A folding carrier centres a camera in large pipes on six rollers. Each roller arm is a pair of these parts, set face to face as mirror images.

- Datum: the centre of the root pivot hole. All pins are 4 mm.
- Root: the pair swings on a lug 10 mm thick.
- At 53 mm a second arm crosses and is pinned. Its flat sides pass 0.2 mm away, and the angle between the arms closes to 22 degrees.
- At 110 mm a spacer holds the pair 10.2 mm apart.
- At 188 mm a roller, 48 mm across, turns between the pair on a bush 30.4 mm long.
- Load: 35 N at the roller, square to the arm.
- Sewage, grit, hosing.
- Twelve per carrier, 14,400 a year.

The pair must be 10.2 mm apart at the root and 30.4 mm at the roller, so each part steps outward by 10.1 mm. One shape then serves both sides and both arms of a scissor.

At 14,400 a year a compound die pays: it pierces four 4.2 mm holes and blanks the outline in one stroke, so the spacing of the first three holes repeats. The die leaves a burr of 0.1 mm or so. Left on, it would take up the 0.1 mm that each part has beside the lug, and cut the hand that folds the arms, so I have the flat blanks tumbled until no burr is left and the edges are dull. The step is then bent on a brake, at 30 degrees with a 2 mm inside radius. The roller's hole lies past the step: the die pierces it about 190.5 mm from the root, and the bends draw it in to 188, give or take 0.2 mm for each degree.

The step's place is bounded at both ends. With the arms nearly closed, 14 mm wide strips overlap until 89 mm from the root, and the spacer needs a flat seat at 110. The roller begins at 164. I start the step at 122 and end it near 140.

The material is 2 mm 304, which needs no coating. At the crossing pin, 35 N on a 135 mm lever makes 4.7 N m. Two strips on edge, less their holes, carry it at 37 MPa.

The part in OpenSCAD (millimetres):

```openscad
// Arm strip.

$fn = 96;
eps = 0.01;

ARM_L = 188;
ARM_CROSS = 53;
ARM_SPACER = 110;
STRIP_T = 2;
STRIP_W = 14;
STRIP_BEND = 2;
JOG_AT = 122;
JOG = 10.1;
JOG_ANGLE = 30;
PIN_HOLE = 4.2;

JOG_RUN = JOG / tan(JOG_ANGLE);
STRIP_HOLES = [0, ARM_CROSS, ARM_SPACER, ARM_L];

t = STRIP_T;
r = STRIP_BEND;
end = STRIP_W / 2;

// centres of the two bends, in the side view
lower = [JOG_AT - (r + t) * tan(JOG_ANGLE / 2), r + t];
upper = [JOG_AT + JOG_RUN + r * tan(JOG_ANGLE / 2), JOG - r];

function arc(centre, radius, from, to, steps = 12) =
    [for (i = [0:steps])
        let (a = from + (to - from) * i / steps)
        centre + radius * [cos(a), sin(a)]];

// the strip's side view, from (x, z)
module side() {
    polygon(concat(
        [[-end - eps, 0]],
        arc(lower, r + t, -90, JOG_ANGLE - 90),
        arc(upper, r, 90 + JOG_ANGLE, 90),
        [[ARM_L + end + eps, JOG], [ARM_L + end + eps, JOG + t]],
        arc(upper, r + t, 90, 90 + JOG_ANGLE),
        arc(lower, r, JOG_ANGLE - 90, -90),
        [[-end - eps, t]]
    ));
}

// the strip's plan, with round ends
module panel() {
    hull()
        for (x = [0, ARM_L])
            translate([x, 0])
                circle(r = end);
}

// the flat blank is tumbled free of burrs before the step is bent; the slight rounding of its edges isn't drawn
difference() {
    intersection() {
        rotate([90, 0, 0])
            linear_extrude(height = STRIP_W + 2 * eps, center = true)
                side();
        translate([0, 0, -eps])
            linear_extrude(height = JOG + t + 2 * eps)
                panel();
    }
    for (x = STRIP_HOLES)
        translate([x, 0, -eps])
            cylinder(d = PIN_HOLE, h = JOG + t + 2 * eps);
}
```
